- Ends a robot's upper arm and carries the joints of two parallel rods.
- Datum: centre of the arm tube's end; x outward from the robot's middle, z up, arm level.
- Arm tube: 65 outside, 61 bore. From the datum it runs back level, 29° from -x toward +y.
- Both rod joints turn about one line parallel to y, at x = 44, z = -32.5. On each side of the middle, a joint runs in two flanged bearings, 10 x 22 x 6 with a 25 x 1.5 flange. The outer one's flange rests at 66.5 from the middle; the inner one's lies between 30 and 31.5, clear of the cap.
- A nut on each joint reaches in to 27 from the middle, and a spanner must get at it.
- Load: up to 530 N on one rod, 450 N on the pair together.
- It moves fast, so mass counts. 120 a year.

The two joints must share one line, or the rods bind, so both lugs are reamed in one pass. Each lug reaches from 32 to 66.5 mm from the middle, which seats the outer flange and leaves 0.5 mm at the inner one. A radius of 14 round the 22 mm bore gives a 3 mm wall, except over the outer bearing, where the ledge at z = -19 leaves 2.5 mm.

Between the lugs the cap is open for 64 mm, for nuts and spanner. Two legs spread from the tube's round end down to the lugs. The middle is hollowed from the front through to the tube and opens into the room between the legs, which takes out metal at the arm's fast end.

The tube is bonded over a spigot 60.6 mm across and 65 long, bored to 54, with 0.2 mm of glue all round. It leaves the body at the tube's 29°. The cap is milled from a 6061-T6 block: lugs first, then spigot, front and back.

The part in CadQuery (millimetres):

```python
"""Elbow cap."""

import cadquery as cq
from math import acos, atan2, cos, degrees, hypot, radians, sin, tan

AXIS_X = -100  # the arm's shoulder axis, from the robot's middle
UPPER_ARM = 608
ELBOW_DROP = 32.5
ELBOW_X = AXIS_X + UPPER_ARM
LEAD = 0.5  # lead-in of bores and spigots
BOND = 0.4
TUBE_D = 65
TUBE_BORE = 61
TUBE_SLANT = 29
TUBE_END_X = 464
SPIGOT_L, SPIGOT_BORE = 65, 54
SPIGOT_D = TUBE_BORE - BOND
TUBE_SIDE = cq.Vector(sin(radians(TUBE_SLANT)), cos(radians(TUBE_SLANT)), 0)
LUG_R, LUG_IN, LUG_OUT = 14, 32, 66.5
FORK_BEARING = (10, 22, 6)
LUG_BORE = FORK_BEARING[1] - 0.02  # N7, reamed through both lugs of a pair in one pass
CAP_LUG = (ELBOW_X - TUBE_END_X, -ELBOW_DROP)
CAP_HALF = TUBE_D / 2 * cos(radians(TUBE_SLANT))  # the tube's end, seen along x
CAP_CROWN_X, CAP_BACK_X, CAP_HEEL_Z = 27.5, 17, -8
CAP_HEEL_Y = 30  # the flat behind each leg cuts into the web's round, so the web ends blunt
CAP_FLANK_Z = -27  # the flank aims here, and runs out into a ledge over the bearing
CAP_LEDGE_Z, CAP_LEDGE_R = -19, 8.5
CAP_WEB_Z, CAP_WEB_R = -12, 6.5
CAP_BLEND = 2  # behind the leg on the -y side
CAP_MOUTH, CAP_MOUTH_X, CAP_NOTCH_X = (20, 22), -12, 27
FAR = 400


def polar(r, angle):
    return (r * cos(radians(angle)), r * sin(radians(angle)))


def touching(point, centre, r, side):
    """Where a line from the point touches the circle."""
    dx, dy = point[0] - centre[0], point[1] - centre[1]
    x, y = polar(r, degrees(atan2(dy, dx) + side * acos(r / hypot(dx, dy))))
    return (centre[0] + x, centre[1] + y)


def along(start, end, t):
    """A point on the line from start (t = 0) through end (t = 1)."""
    return (start[0] + (end[0] - start[0]) * t, start[1] + (end[1] - start[1]) * t)


def near(y, z):
    """Selects the corner at (y, z) and its mirror image."""
    return cq.selectors.NearestToPointSelector((y, z, 0)) + cq.selectors.NearestToPointSelector((-y, z, 0))


def lug_bore():
    """The cutter for the bore of the +y lug, with a lead-in at both ends."""
    r = LUG_BORE / 2
    return (
        cq.Workplane("XY", origin=(CAP_LUG[0], 0, CAP_LUG[1]))
        .polyline([
            (0, LUG_IN - 1),
            (r, LUG_IN - 1),
            (r, LUG_IN),
            (r + LEAD, LUG_IN),
            (r, LUG_IN + LEAD),
            (r, LUG_OUT - LEAD),
            (r + LEAD, LUG_OUT),
            (0, LUG_OUT),
        ])
        .close()
        .revolve(360, (0, 0, 0), (0, 1, 0))
    )


# x across the tube, y along the spigot
CAP_SHOULDER = cq.Plane(origin=(0, 0, 0), xDir=-TUBE_SIDE, normal=(0, 0, -1))


def oval_touching(point, a, b, side):
    x, y = touching((point[0] / a, point[1] / b), (0, 0), 1, side)
    return (a * x, b * y)


def both_sides(half):
    return [*half, *[(-y, z) for y, z in half[::-1]]]


def cap_front_outline():
    """Seen along x: the tube's end, and two legs that spread to the lugs."""
    web, flank, foot = (LUG_IN, CAP_WEB_Z), (LUG_OUT, CAP_FLANK_Z), CAP_LUG[1] - LUG_R - 1
    low, high = oval_touching(web, CAP_HALF, TUBE_D / 2, -1), oval_touching(flank, CAP_HALF, TUBE_D / 2, 1)
    knee = (high[0] + (flank[0] - high[0]) * (CAP_LEDGE_Z - high[1]) / (flank[1] - high[1]), CAP_LEDGE_Z)
    points = both_sides([low, web, (LUG_IN, foot), (LUG_OUT, foot), (LUG_OUT, CAP_LEDGE_Z), knee, high])
    return (
        cq.Sketch()
        .polygon([*points, points[0]])
        .vertices(near(*knee))
        .fillet(CAP_LEDGE_R)
        .reset()
        .vertices(near(*web))
        .fillet(CAP_WEB_R)
        .reset()
        .ellipse(CAP_HALF, TUBE_D / 2)
        .clean()
    )


CAP_CROWN = (CAP_CROWN_X, TUBE_D / 2)
CAP_NOSE = touching(CAP_CROWN, CAP_LUG, LUG_R, -1)
CAP_HEEL = touching((CAP_BACK_X, CAP_HEEL_Z), CAP_LUG, LUG_R, 1)


def cap_side_profile():
    """Seen along y: the sloping front, a lug, and the heel of its leg."""
    above = along(CAP_NOSE, CAP_CROWN, 1.05)
    behind = along(CAP_HEEL, (CAP_BACK_X, CAP_HEEL_Z), 2)
    return (
        cq.Workplane("XZ", origin=(0, FAR, 0))
        .moveTo(*CAP_NOSE)
        .lineTo(*above)
        .lineTo(behind[0], above[1])
        .lineTo(*behind)
        .lineTo(*CAP_HEEL)
        .threePointArc((CAP_LUG[0], CAP_LUG[1] - LUG_R), CAP_NOSE)
        .close()
        .extrude(2 * FAR)
    )


def cap_notch_outline():
    """Seen along x: the mouth of the hollow, which widens into the room between the legs."""
    corner = (LUG_IN, CAP_LUG[1] + LUG_R)
    points = both_sides([(LUG_IN, -TUBE_D), corner, oval_touching(corner, *CAP_MOUTH, 1)])
    return (
        cq.Sketch()
        .polygon([*points, points[0]])
        .vertices(near(*corner))
        .fillet(2 * CAP_WEB_R)
        .reset()
        .ellipse(*CAP_MOUTH)
        .clean()
    )


lug_back = CAP_LUG[0] - LUG_R
crease = (lug_back, lug_back / tan(radians(TUBE_SLANT)))

cap = cq.Workplane("YZ", origin=(-TUBE_D, 0, 0)).placeSketch(cap_front_outline()).extrude(2 * TUBE_D)

# the sloping front
front = cq.Plane(
    origin=(CAP_NOSE[0], 0, CAP_NOSE[1]),
    xDir=(0, 1, 0),
    normal=(CAP_NOSE[0] - CAP_LUG[0], 0, CAP_NOSE[1] - CAP_LUG[1]),
)
cap = cap.cut(cq.Workplane(front).rect(FAR, FAR).extrude(FAR))

# the legs and lugs, seen from the side
beside = (
    cq.Workplane("XY")
    .pushPoints([(CAP_LUG[0], LUG_OUT), (CAP_LUG[0], -LUG_OUT)])
    .box(FAR, 2 * (LUG_OUT - CAP_HEEL_Y), FAR)
    .translate((0, 0, CAP_LUG[1]))
    .cut(cap_side_profile())
)
cap = cap.cut(beside)

behind_leg = (
    cq.Workplane("YZ", origin=(CAP_BACK_X, 0, 0))
    .placeSketch(
        cq.Sketch()
        .push([(-FAR / 2, 0)])
        .rect(FAR, FAR)
        .reset()
        .ellipse(CAP_HALF, TUBE_D / 2, mode="s")
    )
    .extrude(-FAR)
    .edges("%ELLIPSE and >X")
    .fillet(CAP_BLEND)
)
cap = cap.cut(behind_leg)

# the slanted shoulder, and the backs of the lugs
behind_crease = (
    cq.Workplane("XY", origin=(0, 0, -FAR))
    .polyline([(-crease[0], -crease[1]), crease, (lug_back, FAR), (-FAR, FAR), (-FAR, -crease[1])])
    .close()
    .extrude(2 * FAR)
)
cap = cap.cut(behind_crease)

# the hollow
cap = cap.cut(cq.Workplane("YZ", origin=(CAP_NOTCH_X, 0, 0)).placeSketch(cap_notch_outline()).extrude(TUBE_D))
cap = cap.cut(cq.Workplane("YZ", origin=(CAP_MOUTH_X, 0, 0)).ellipse(*CAP_MOUTH).extrude(TUBE_D))

spigot = (
    cq.Workplane(CAP_SHOULDER)
    .polyline([
        (SPIGOT_BORE / 2, 0),
        (SPIGOT_D / 2, 0),
        (SPIGOT_D / 2, SPIGOT_L - LEAD),
        (SPIGOT_D / 2 - LEAD, SPIGOT_L),
        (SPIGOT_BORE / 2, SPIGOT_L),
    ])
    .close()
    .revolve(360, (0, 0, 0), (0, 1, 0))
)
cap = cap.union(spigot)

bore = lug_bore()
cap = cap.cut(bore).cut(bore.mirror("XZ"))

result = cap
```
